Two tanks on a spraying drone, one for petrol and one for crop chemicals, each drain through a screwed fitting in the floor. One seal must suit both, so that nobody can fit the wrong one.

- The fitting has an M12 stem. The smaller of the two has a flat shoulder 20 mm across.
- It faces a flat polyethylene boss, 22 mm across, tapped M12.
- With the fitting home, the faces stand 1.7 mm apart.
- Pressure: the liquid's own head, under 0.1 bar.
- Petrol with oil, pesticide with solvents, sun and engine vibration.
- The fittings are taken out for cleaning.
- 160 a year.

The liquids choose the material. EPDM would suit many sprays but swells in petrol, and nitrile is less sure against the solvents in pesticides. FKM stands petrol and most of these solvents, and the quantity is small enough for its price not to matter.

The shape is a flat ring, because both faces are flat and the pressure is tiny. It is 2 mm thick when free and 1.7 mm when fitted, a squeeze of 15%. That is enough to seal on a machined plastic face without a load that makes the polyethylene creep.

The hole is 12.2 mm, so the ring slips over the M12 stem and is centred by it. The outside is 20 mm, level with the smaller shoulder, so no rubber is left unsupported. The land is 3.9 mm wide. Rings are cut from flat sheet by program, with no die to pay for.

CAD program (OpenSCAD, mm):

```openscad
// Outlet gasket.

$fn = 96;

GASKET_T = 2;
OUTLET_GASKET = [12.2, 20];  // inner and outer diameter
eps = 0.01;

difference() {
    cylinder(d = OUTLET_GASKET[1], h = GASKET_T);
    translate([0, 0, -eps])
        cylinder(d = OUTLET_GASKET[0], h = GASKET_T + 2 * eps);
}
```
